This arm locks a hose adapter into a coupling by hand; two per coupling, 100,000 a year. The datum is its pivot, a 5.51 mm pin in a slot 11 mm wide.

With the arm shut, its lever points down along the socket. The adapter's rounded edge (radius 3.3 mm, centre 9.07 mm inward and 10.0 mm down) must be pushed inward and down to that position, and the arm must then stay shut by itself. The load there is 1.91 kN under pressure, 877 N while closing. The adapter's side is 5.77 mm inward and must be clear when the arm is open.

Stops: the socket wall, 0.05 mm inward, from 12.5 mm down; and a bridge whose outer lower edge is 10.5 mm out and 18.5 mm up.

A finger ring of two 2.2 mm wires, side by side, hangs at the lever's end, at most 60 mm from the pivot. Closing should need under 120 N. Expect wet fertiliser outdoors.

The edge's centre is √(9.07² + 10.0²) = 13.5 mm from the pivot, so the cam must reach 13.5 - 3.3 = 10.2 mm. A lobe of 7.5 mm radius, 2.7 mm off centre, does that. It is turned so that the heel meets the wall 11° past greatest lift; from there the load pushes the arm shut.

Friction of 0.3 at lobe and pin needs 0.3 x 877 x 13 / 51 = 67 N with the ring's hole 51 mm down. Dry metal, at 0.45, takes 101 N, and a seal that grips the adapter can take it past 120 N.

The lever is a 3.5 mm bar with an inner rib that grows toward the heel. At 120 N it sees about 75 MPa; without the rib, 188 MPa would yield sintered 316.

Stainless 316 resists the fertiliser, and metal injection moulding forms lobe, lever and eye in one piece. It wants even sections, hence the pockets in the head and the recessed panel. The 5.7 mm pivot hole is drilled for a free fit. The ring's hole is 6 mm.

The model, in CadQuery:

```python
"""Cam arm. Origin on the pivot, which lies along y."""

import cadquery as cq
from math import acos, atan2, cos, degrees, hypot, radians, sin, sqrt, tan

ADAPTER_D = 53.47
FLANK_R = 3.3
SOCKET_D = 65.5
WINDOW_BOTTOM = 34
DRAFT = 0.5
SLOPE = tan(radians(DRAFT))
PIN_X = 32.5
ARM_L, ARM_W, ARM_T, ARM_EDGE_R = 51, 10.5, 3.5, 0.5
BACK_X, BACK_R = 10.5, 17
PIVOT_HOLE, THROAT_R = 5.7, 5
LOBE_R, LOBE_THROW, PAST_CENTRE = 7.5, 2.7, 11
POCKET_CENTRE, POCKET_END, POCKET_W, POCKET_DEPTH = (1, -6), (6.5, -7), 2.5, 3.5
EYE_D, EYE_HOLE, EYE_BLEND_R = 9.5, 6, 2.5
EYE_X = BACK_X - EYE_D / 2
RIB_W, RIB_H, RIB_SINK = 3.5, 3, 0.8
RIB_RISE_Z, RIB_FLARE_Z = -39, -43
HEEL_Z = -17.5
PANEL_Z, PANEL_L, PANEL_W, PANEL_DEPTH, PANEL_DRAFT = -33.5, 29, 6, 1, 10
LOBE_TIP = LOBE_THROW + LOBE_R
THRUST_ANGLE = acos((PIN_X - ADAPTER_D / 2 + FLANK_R) / (LOBE_TIP + FLANK_R))
LOBE_ANGLE = 180 + degrees(THRUST_ANGLE) - PAST_CENTRE


def arm_rib():
    """The rib under the lever. Its heel stops the closed arm on the socket's wall, below the window."""
    root_x, crest_x = BACK_X - ARM_T / 2, BACK_X - ARM_T - RIB_H
    heel_x = SOCKET_D / 2 - WINDOW_BOTTOM * SLOPE - PIN_X
    toe = (EYE_X - EYE_D / 2 + RIB_SINK, -ARM_L + RIB_SINK)
    # The rise is an arc that leaves the crest along z and ends at the heel
    run, rise = crest_x - heel_x, HEEL_Z - RIB_RISE_Z
    half_angle = atan2(run, rise)
    rise_r = hypot(run, rise) / (2 * sin(half_angle))
    rise_mid = (crest_x - rise_r * (1 - cos(half_angle)), RIB_RISE_Z + rise_r * sin(half_angle))
    return (
        cq.Workplane("XZ")
        .moveTo(crest_x, RIB_RISE_Z)
        .lineTo(crest_x, RIB_FLARE_Z)
        .tangentArcPoint(toe, relative=False)
        .lineTo(root_x, toe[1])
        .lineTo(root_x, -LOBE_R)
        .lineTo(heel_x, -LOBE_R)
        .lineTo(heel_x, HEEL_Z)
        .threePointArc(rise_mid, (crest_x, RIB_RISE_Z))
        .close()
        .extrude(RIB_W / 2, both=True)
        .edges(cq.selectors.NearestToPointSelector((heel_x, 0, HEEL_Z)))
        .fillet(THROAT_R)
        .faces("|Y")
        .edges()
        .fillet(ARM_EDGE_R)
    )


pivot_hole = PIVOT_HOLE

lobe = cq.Vector(LOBE_THROW * cos(radians(LOBE_ANGLE)), LOBE_THROW * sin(radians(LOBE_ANGLE)))
back = cq.Vector(BACK_X - BACK_R, lobe.y - sqrt((BACK_R - LOBE_R) ** 2 - (BACK_X - BACK_R - lobe.x) ** 2))
crown = back + (lobe - back).normalized() * BACK_R
inner_x, throat_z = BACK_X - ARM_T, lobe.y - LOBE_R
rib = arm_rib()

# Centre of the blend between lever and eye, and the point where it meets the eye
blend_x = inner_x - EYE_BLEND_R
blend_z = -ARM_L + sqrt((EYE_D / 2 + EYE_BLEND_R) ** 2 - (EYE_X - blend_x) ** 2)
share = EYE_D / 2 / (EYE_D / 2 + EYE_BLEND_R)
eye_end = (EYE_X + share * (blend_x - EYE_X), -ARM_L + share * (blend_z + ARM_L))

# Lobe, lever and eye
arm = (
    cq.Workplane("XZ")
    .moveTo(BACK_X, back.y)
    .lineTo(BACK_X, -ARM_L)
    .tangentArcPoint(eye_end, relative=False)
    .tangentArcPoint((inner_x, blend_z), relative=False)
    .lineTo(inner_x, throat_z - THROAT_R)
    .tangentArcPoint((inner_x - THROAT_R, throat_z), relative=False)
    .lineTo(lobe.x, throat_z)
    .tangentArcPoint((crown.x, crown.y), relative=False)
    .tangentArcPoint((BACK_X, back.y), relative=False)
    .close()
    .extrude(ARM_W / 2, taper=DRAFT)
    .faces("<Y")
    .edges()
    .fillet(ARM_EDGE_R)
)

# Pocket that keeps the head's walls even
pocket_x, pocket_z = POCKET_END[0] - POCKET_CENTRE[0], POCKET_END[1] - POCKET_CENTRE[1]
pocket = (
    cq.Workplane("XZ", origin=(0, -ARM_W / 2, 0))
    .center(*POCKET_CENTRE)
    .slot2D(2 * hypot(pocket_x, pocket_z) + POCKET_W, POCKET_W, degrees(atan2(pocket_z, pocket_x)))
    .extrude(-POCKET_DEPTH, taper=DRAFT)
    .faces(">Y")
    .edges()
    .fillet(ARM_EDGE_R)
)
arm = arm.cut(pocket).mirror("XZ", union=True)

# Rib, blended into the lever
skins = [arm.val().Shells()[0], rib.val().Shells()[0]]


def on_joint(edge):
    """Whether the edge lies on the skin of both the lever and the rib."""
    middle = cq.Vertex.makeVertex(*edge.positionAt(0.5).toTuple())
    return all(skin.distance(middle) < 1e-3 for skin in skins)


arm = arm.union(rib).edges().filter(on_joint).fillet(ARM_EDGE_R)

# Recessed panel in the back
panel = (
    cq.Workplane("YZ", origin=(BACK_X, 0, PANEL_Z))
    .placeSketch(cq.Sketch().rect(PANEL_W, PANEL_L).vertices().fillet(2 * ARM_EDGE_R))
    .extrude(-PANEL_DEPTH, taper=PANEL_DRAFT)
    .faces("<X")
    .edges()
    .fillet(ARM_EDGE_R)
)
arm = arm.cut(panel)

# Holes for the pin and the ring
arm = (
    arm.copyWorkplane(cq.Workplane("XZ", origin=(0, -ARM_W / 2, 0)))
    .pushPoints([(0, 0)])
    .hole(pivot_hole)
    .pushPoints([(EYE_X, -ARM_L)])
    .hole(EYE_HOLE)
)

result = arm
```
